- Holds the skins of an outer wing panel to shape, 600 mm from its root, and ties them to the spar.
- Datum: the local leading edge. Chord 249 mm, greatest depth about 35 mm. The skins are 0.8 mm thick and are glued to the edge.
- Spar at 74.5 mm: a 3 mm web with caps 15 mm wide and 2 mm thick under each skin. The web is already standing when this part is lowered onto it; the upper cap follows.
- A 4 mm rear web, ahead of the aileron, has its front face about 185 mm back.
- A 1.5 mm lamp lead passes at 55% of the chord.
- Air load: 82 N over the rib at the ultimate case.
- The same part serves left and right: 80 a year.

Eighty-two newtons spread over 185 mm is little for a plywood rib, so thickness follows from gluing and handling: 3 mm birch plywood, laser-cut. The outline stays 0.9 mm inside the wing's surface, for the skin and a 0.1 mm glue line.

The rib goes on from above, so its 3.2 mm slot for the spar web is open below and ends at mid-depth. The web has the matching half slot. Notches 15.2 mm wide take the caps at top and bottom, which lets them run through uncut.

Three holes of 20, 18 and 14 mm take out weight near mid-depth, where bending is least. The rearmost, at 55% of the chord, also passes the lamp lead. Flat and without a face side, one part serves either wing. It is not turned over: nose forward and slot down on both, the face that looks inboard on the left looks outboard on the right.

The model, in CadQuery:

```python
"""Middle rib. x runs forward and y up; x = 0 is the leading edge at the panel's root, 21.5 mm ahead of the local leading edge."""

import math
import cadquery as cq

SEAM = 0.09  # each half shell stops this short of its parting plane
BOND = 0.1  # glue line between a shell and what lies inside it
PLAY = 0.2  # of a tab in its slot
PLY = 3  # ribs, webs and floors
ROOT_CHORD, TIP_CHORD, SWEEP = 320, 195, 38
PANEL_LENGTH = 1060
SKIN = 0.8
SPAR_X, CAP_T, PANEL_CAP_W = -96, 2, 15
END_RIB_T = 6
REAR_WEB_T = 4
PANEL_RIBS_Y = (185, 390, 600, 820)
AILERON_HINGE = 0.765
HINGE_GAP = 2


class Side:
    """One side of an airfoil, in shares of the chord: a round nose that runs out into a straight line at flat."""

    def __init__(self, sign, nose, slope, flat, tail):
        self.sign = sign
        self.nose = nose
        self.slope = slope
        self.flat = flat
        self.tail = tail

    def height(self, u):
        return self.tail + self.slope * (1 - u) + max(1 - u / self.flat, 0) ** 2 * (self.nose * math.sqrt(u) - self.tail - self.slope)

    def rise(self, u):
        return (self.height(u + 1e-9) - self.height(u)) / 1e-9


class Panel:
    """A lifting surface: x forward from the root's leading edge, y along the span, z up from the chord plane."""

    def __init__(self, root, tip, sweep, end, upper, lower):
        self.root = root
        self.tip = tip
        self.sweep = sweep
        self.end = end
        self.upper = upper
        self.lower = lower

    def chord(self, y):
        return self.root + (self.tip - self.root) * y / self.end

    def x(self, u, y):
        return -self.sweep * y / self.end - u * self.chord(y)

    def share(self, x, y):
        return (self.x(0, y) - x) / self.chord(y)

    def z(self, side, x, y, inset=0):
        u = self.share(x, y)
        return side.sign * (SEAM + self.chord(y) * side.height(u) - inset * math.hypot(1, side.rise(u)))

    def middle(self, x, y):
        return (self.z(self.upper, x, y) + self.z(self.lower, x, y)) / 2

    def depth(self, x, y):
        return self.z(self.upper, x, y) - self.z(self.lower, x, y)

    def curve(self, side, y, inset=0, count=16):
        """Points of the curved part of one side, from the nose back."""
        out = []
        for k in range(count + 1):
            u = side.flat * (k / count) ** 2
            x = self.x(u, y) - 1e-12
            nx, nz = (side.rise(u), side.sign) if u else (1, 0)
            size = math.hypot(nx, nz)
            out.append((x - inset * nx / size, self.z(side, x, y) - inset * nz / size))
        return out

    def outline(self, y, rear, inset=SKIN + BOND):
        """The section from the nose back to x = rear, in a rib's own coordinates."""
        upper, lower = (self.curve(side, y, inset) for side in (self.upper, self.lower))
        return (
            cq.Workplane("XY")
            .moveTo(*upper[0])
            .spline(upper[1:], parameters=list(range(len(upper))), includeCurrent=True)
            .lineTo(rear, self.z(self.upper, rear, y, inset))
            .lineTo(rear, self.z(self.lower, rear, y, inset))
            .lineTo(*lower[-1])
            .spline(lower[-2::-1], parameters=list(range(len(lower))), includeCurrent=True)
            .close()
        )

    def cap_level(self, side, y, width):
        """The outer face of a spar cap."""
        return side.sign * min(abs(self.z(side, SPAR_X + k * width / 2, y, SKIN + BOND / 2)) for k in (-1, 0, 1))


WING_UPPER, WING_LOWER = Side(1, 0.19, 0.15, 0.72, 0.0045), Side(-1, 0.135, 0.058, 0.42, 0.0045)
OUTER = Panel(ROOT_CHORD, TIP_CHORD, SWEEP, PANEL_LENGTH, WING_UPPER, WING_LOWER)

SPAR_SPAN = (END_RIB_T, PANEL_LENGTH - END_RIB_T)
LEAD_SHARE = 0.55
HOSE_SHARE = 0.19


def cap_face(panel, side, y, inner=False):
    (a, b), levels = SPAR_SPAN, [panel.cap_level(side, end, PANEL_CAP_W) for end in SPAR_SPAN]
    return levels[0] + (levels[1] - levels[0]) * (y - a) / (b - a) - side.sign * CAP_T * inner


def spar_middle(panel, y):
    return (cap_face(panel, panel.upper, y) + cap_face(panel, panel.lower, y)) / 2


def web_front(panel, y):
    return panel.x(AILERON_HINGE, y) + HINGE_GAP / 2 + REAR_WEB_T + BOND


def pierce(rib, panel, y, share, part, depth):
    x = panel.x(share, y)
    d = round(panel.depth(x, y) * part)
    return rib.moveTo(x, panel.middle(x, y)).circle(d / 2).cutBlind(depth)


def spar_joint(rib, panel, y, depth):
    """Notches for the caps, and a cross lap for the web."""
    for side in (panel.upper, panel.lower):
        level = cap_face(panel, side, y, True) + side.sign * (5 - BOND)
        rib = rib.moveTo(SPAR_X, level).rect(PANEL_CAP_W + PLAY, 10).cutBlind(depth)
    return rib.moveTo(SPAR_X, spar_middle(panel, y) - 20 + BOND).rect(PLY + PLAY, 40).cutBlind(depth)


k = 2

y = PANEL_RIBS_Y[k]

# one half of the thickness, then its mirror image
half = OUTER.outline(y + PLY / 2, web_front(OUTER, y + PLY / 2)).extrude(PLY / 2)
half = spar_joint(half, OUTER, y, PLY / 2)
for share, part in ((HOSE_SHARE, 0.58), (LEAD_SHARE, 0.55), (0.42, 0.58)):
    half = pierce(half, OUTER, y, share, part, PLY / 2)

result = half.mirror("XY", union=True)
```
